- Removable front and roof of a pump cart's electrical cabinet. 150 a year.
- Datum: cart's centre line, deck top, the front's outer face.
- The cabinet's sides are 352 apart outside, from 122.5 left to 229.5 right. They carry M4 nuts 22 back, at 75 and 250 up. Their front edges lie 12 back, and they stand from 6 to 278.5 up.
- Behind, a hood's front edge lies 105 back, its top 286 up; the roof should run on level with it.
- Two 22 mm push buttons: 121 right, 125 and 170 up.
- Control panel: its case, 66 wide, sits 32 left of centre from 125 to 195 up; M4 studs 44 each side of its middle, 178 up.
- One M4 earth stud, inside.
- Castor pedals pass 30.5 below the deck's top. The deck's front edge lies 10 back, its rim 25 deep.
- Spray from the front; opened for service.

One 1.5 mm sheet of DC01 makes front, roof and both fixing ears, so no seam faces the spray at the top front edge. It is laser cut, brushed, folded, welded at its two top corners and powder coated.

The roof runs back 104.5 mm and stops 0.5 mm short of the hood, level with it. The front hangs 25 mm below the deck's top as a skirt, which sheds water past the deck's edge and still clears the castor pedals by 5.5 mm.

Two ears, 30 mm deep, fold back over the cabinet's sides. Each takes two M4 screws from outside, so the cover pulls straight forward once four screws are out. The ears run from 2 to 270 mm up. Ears 205 mm high would span the screws, but would leave a slot 10.5 mm wide open to the spray above and below each.

The roof has a 15 mm lip folded down outside each side, which reaches 7.5 mm below the top of the cabinet's side. Without lips it would end above the sides' own edges, with 6 mm open below it, and drip inside. Ears and lips stand 353 mm apart inside, 1 mm more than the cabinet's width: the paint on cover and cabinet takes about 0.3 mm, and at 352 the cover would bind.

Folding leaves a notch about 2 mm wide at each top front corner, and 1 mm between ear and lip. Both are welded shut as far back as the front edges of the cabinet's sides, and dressed before coating; further back a bead would rub on the sides.

Openings are cut in the flat: 22.3 mm for the buttons, and a 67 x 71 mm window that clears the panel's case by 0.5 mm all round. An earth stud is pressed in, since the cover closes an electrical cabinet. Round it, on the inside, a patch 16 mm across is masked from the powder, so that the stud's lug meets bare steel.

The model, in build123d:

```python
"""Cabinet front. x = 0 is the cart's centre line, z = 0 the floor, 135 below the deck's top; y runs backward, and the front's outer face lies at y = -425."""

from build123d import *

DECK_Z = 135
RIM_H = 25
CAB_X, CAB_FRONT, CAB_BACK, CAB_TOP, CAB_SKIRT, SHEET, BEND_R = (-124.5, 231.5), -425, -320, 421, DECK_Z - RIM_H, 1.5, 1.5  # 353 inside, which leaves the paint room on the cabinet's 352; the skirt ends level with the deck's rim, above the castors' pedals
CAB_EAR = 30
CAB_EAR_Z = (137, 405)  # from 2 above the deck to 1 below the roof's lips
CAB_LIP = 15  # height of the lips down the roof's sides
CAB_SCREW_Y = -403
CAB_SCREW_ZS = (210, 385)
BUTTON_X, BUTTON_ZS, BUTTON_D = 121, (305, 260), 22  # 22 mm panel buttons
PANEL_AT = (-32, 305)
PANEL_CASE, PANEL_STUDS = (66, (-45, 25), 20), [(-44, 8), (44, 8)]
STUD_D = 4
FRONT_STUD = (200, 340)
CLEAR = {3: 3.4, 4: 4.5, 5: 5.5, 6: 6.6, 8: 9}
BASE = (Align.CENTER, Align.CENTER, Align.MIN)
CUT = Mode.SUBTRACT


def rod(d, a, b, mode=Mode.ADD):
    """A cylinder from point a to point b."""
    way = Vector(b) - Vector(a)
    with Locations(Plane(a, z_dir=way)):
        Cylinder(d / 2, way.length, align=BASE, mode=mode)


def hole(d, a, b):
    rod(d, a, b, CUT)


def outline(corners, plane=Plane.XY):
    """A sketch through corners (u, v) or (u, v, radius)."""
    with BuildSketch(plane) as s:
        Polygon(*[c[:2] for c in corners], align=None)
        for u, v, r in (c for c in corners if len(c) > 2 and c[2]):
            fillet(s.vertices().sort_by_distance((u, v, 0))[0], r)
    return s.sketch


def both(half):
    """Corners of the +u half, completed by their mirror images."""
    return half + [(-c[0], *c[1:]) for c in half[::-1]]


def folded(path, plane, span):
    """A strip of sheet along an outer path of right angles; the metal lies to its left."""
    inner, outer = [], []
    for k, (u, v) in enumerate(path):
        ways = [(Vector(b) - Vector(a)).normalized() for a, b in (path[max(k - 1, 0):max(k - 1, 0) + 2], path[min(k, len(path) - 2):][:2])]
        turn = ways[0].cross(ways[1]).Z
        left = Vector(-ways[0].Y, ways[0].X) + Vector(-ways[1].Y, ways[1].X) * abs(turn)
        outer.append((u, v, abs(turn) * (BEND_R + SHEET * (turn > 0))))
        inner.append((u + left.X * SHEET, v + left.Y * SHEET, abs(turn) * (BEND_R + SHEET * (turn < 0))))
    extrude(outline(outer + inner[::-1], plane.offset(span[0])), span[1] - span[0])


DOOR_X = (CAB_X[0] + SHEET + BEND_R, CAB_X[1] - SHEET - BEND_R)
ROOF_GAP, BUTTON_HOLE = 0.5, BUTTON_D + 0.3
PANEL_WINDOW = [(PANEL_AT[0] + x, PANEL_AT[1] + z, 3) for x, z in both([(PANEL_CASE[0] / 2 + 0.5, PANEL_CASE[1][0] - 0.5), (PANEL_CASE[0] / 2 + 0.5, PANEL_CASE[1][1] + 0.5)])]
FRONT_HOLES = [(*FRONT_STUD, STUD_D), *[(BUTTON_X, z, BUTTON_HOLE) for z in BUTTON_ZS], *[(PANEL_AT[0] + x, PANEL_AT[1] + z, CLEAR[4]) for x, z in PANEL_STUDS]]

x0, x1 = CAB_X
with BuildPart() as p:
    folded([(CAB_BACK - ROOF_GAP, CAB_TOP), (CAB_FRONT, CAB_TOP), (CAB_FRONT, CAB_SKIRT)], Plane.YZ, DOOR_X)
    folded([(x0, CAB_FRONT + CAB_EAR), (x0, CAB_FRONT), (x1, CAB_FRONT), (x1, CAB_FRONT + CAB_EAR)], Plane.XY, CAB_EAR_Z)
    folded([(x1, CAB_TOP - CAB_LIP), (x1, CAB_TOP), (x0, CAB_TOP), (x0, CAB_TOP - CAB_LIP)], Plane.XZ, (ROOF_GAP - CAB_BACK, -CAB_FRONT - SHEET - BEND_R))  # lips; the notches at the front corners are welded shut
    for x, z, d in FRONT_HOLES:
        hole(d, (x, CAB_FRONT, z), (x, CAB_FRONT + SHEET, z))
    extrude(outline(PANEL_WINDOW, Plane.XZ.offset(-CAB_FRONT)), -SHEET, mode=CUT)
    for z in CAB_SCREW_ZS:
        hole(CLEAR[4], (x0, CAB_SCREW_Y, z), (x1, CAB_SCREW_Y, z))

result = p.part
```
